A solenoid lock holds a delivery robot's front hatch shut, and it needs a carrier behind the front wall. Datum: the ground under the robot's centre, x right, y front, z up.

Two 2.9 mm tapping screws are available at x 37 and 75, z 326. They go forward through a reader's flange, whose back is at y 298 and which ends at z 373. Above it the wall's bare inside is at y 300. The reader's body stands out behind the flange to y 264, over x 34 to 78 and z 335 to 365.

The lock's flange lies in the plane x 90. Its 6 mm bolt points to -x at y 262, z 424, into a hatch tongue that begins at x 84 and ends 8.5 mm below the bolt, square to the seam. Its two M3 screws sit 17 mm below the bolt, square to the hatch seam, and 7 to each side. The seam's normal leans 53 degrees forward from upright. The lock must adjust 3 mm each way along that normal. The hatch pulls up and forward with 35 N. Sixty a year, in a dry place.

The lock sits about 100 mm above the only screws, and at a slant, so I print the bracket in PA12 as one angled piece.

A cheek, 4 mm thick, fills x 86 to 90 and leaves 2 mm to the hatch tongue. Its front edge stands at y 298 over the reader's flange and steps out to the wall at y 300 from z 376 to 395. The hatch's pull tips the cheek forward against that wall. It presses there with about 51 N, 69 mm above the screws, and the screws see only a few tens of newtons.

A strip of 60 x 14 x 4 mm takes the screws. A rib 10 mm wide runs up the cheek's front edge and makes an angle section of it.

The M3 holes are slots of 3.4 x 9.4, long square to the seam, which gives the 3 mm each way. The bolt's opening, 7 x 13, is long the same way, so the bolt stays free over the whole adjustment. The slots lie along the hatch's pull, so only the screws' grip holds the lock there: 35 N on two screws, at a friction of 0.2, asks for 88 N of clamping from each. Behind each slot a 9 mm washer spreads that grip and a lock nut cannot shake loose, but the printed plastic creeps under them. So each nut is tightened with 0.3 N m beyond its own drag, which clamps with about 500 N; should creep take three quarters of it, 125 N remain. The lock is set to follow the tongue, and its nuts move with its bolt, so at any setting they stay about 5 mm below the tongue.

The part in CadQuery (millimetres):

```python
"""Lock bracket."""

import math
import cadquery as cq


def slot(d, play):
    """A hole drawn out by so much each way, as a rounded rectangle."""
    return d + 2 * play, d, d / 2 - 0.01


SHELL_L = 608
SHELL_WALL = 4
FRONT_Y = SHELL_L / 2
SEAM_Z = 403
SEAM_TILT = 53
PORT_X = 56
PORT_Z = 341
PORT_H = 60
PORT_SCREWS = [(-19, -15), (19, -15)]
LOCK_SCREWS = [(-7, -17), (7, -17)]
LOCK_EYE_D = 7
HATCH_LOCK_X = 90
HATCH_LOCK_AT = (42, -21)
BRACKET_T = 4
LOCK_SLOT = slot(3.4, 3)


def front_plane(y=FRONT_Y, z=PORT_Z):
    return cq.Plane(origin=(PORT_X, y, z), xDir=(-1, 0, 0), normal=(0, 1, 0))


def block(x, y, z):
    """A box between two values on each axis."""
    return cq.Workplane(origin=(x[0], y[0], z[0])).box(x[1] - x[0], y[1] - y[0], z[1] - z[0], centered=False)


SEAM = cq.Plane(
    origin=(0, FRONT_Y, SEAM_Z),
    xDir=(-1, 0, 0),
    normal=(0, math.sin(math.radians(SEAM_TILT)), math.cos(math.radians(SEAM_TILT))),
)
HATCH_LOCK = cq.Plane(
    origin=SEAM.toWorldCoords((-HATCH_LOCK_X, *HATCH_LOCK_AT)),
    xDir=SEAM.yDir * -1,
    normal=(1, 0, 0),
)


def make_lock_bracket():
    """Under the heads of the reader's screws; its cheek bears on the front wall and carries the hatch's lock."""
    wall, cheek = FRONT_Y - SHELL_WALL, HATCH_LOCK_X - BRACKET_T
    face, screw_z, step, top = wall - 2, PORT_Z + PORT_SCREWS[0][1], PORT_Z + PORT_H / 2 + 5, SEAM_Z - 8
    head = [HATCH_LOCK.toWorldCoords((u, v, 0)).toTuple()[1:] for u, v in ((13, 10), (-13, 10), (-13, -26))]

    bracket = (
        cq.Workplane("YZ", origin=(cheek, 0, 0))
        .polyline([(face, screw_z - 7), (face, step), (wall, step), (wall, top), *head, (face - 14, screw_z - 7)])
        .close()
        .extrude(BRACKET_T)
    )
    bracket = bracket.edges("|X").edges("<Z").edges("<Y").fillet(3)
    bracket = bracket.edges("|X").filter(lambda e: e.Center().z > top + 1).fillet(4)

    bracket = bracket.union(
        block((PORT_X + PORT_SCREWS[0][0] - 7, HATCH_LOCK_X), (face - BRACKET_T, face), (screw_z - 7, screw_z + 7))
    ).union(block((cheek - 6, HATCH_LOCK_X), (face - BRACKET_T, face), (screw_z, top)))

    lock_slots = (
        cq.Workplane(HATCH_LOCK)
        .pushPoints(LOCK_SCREWS)
        .rect(LOCK_SLOT[1], LOCK_SLOT[0])
        .extrude(-BRACKET_T)
        .edges("|X")
        .fillet(LOCK_SLOT[2])
    )
    lock_eye = (
        cq.Workplane(HATCH_LOCK)
        .rect(LOCK_EYE_D, LOCK_EYE_D + LOCK_SLOT[0] - LOCK_SLOT[1])
        .extrude(-BRACKET_T)
        .edges("|X")
        .fillet(3.4)
    )
    screws = cq.Workplane(front_plane(face)).pushPoints(PORT_SCREWS).circle(3.2 / 2).extrude(-BRACKET_T)
    return bracket.cut(lock_slots).cut(lock_eye).cut(screws)


result = make_lock_bracket()
```
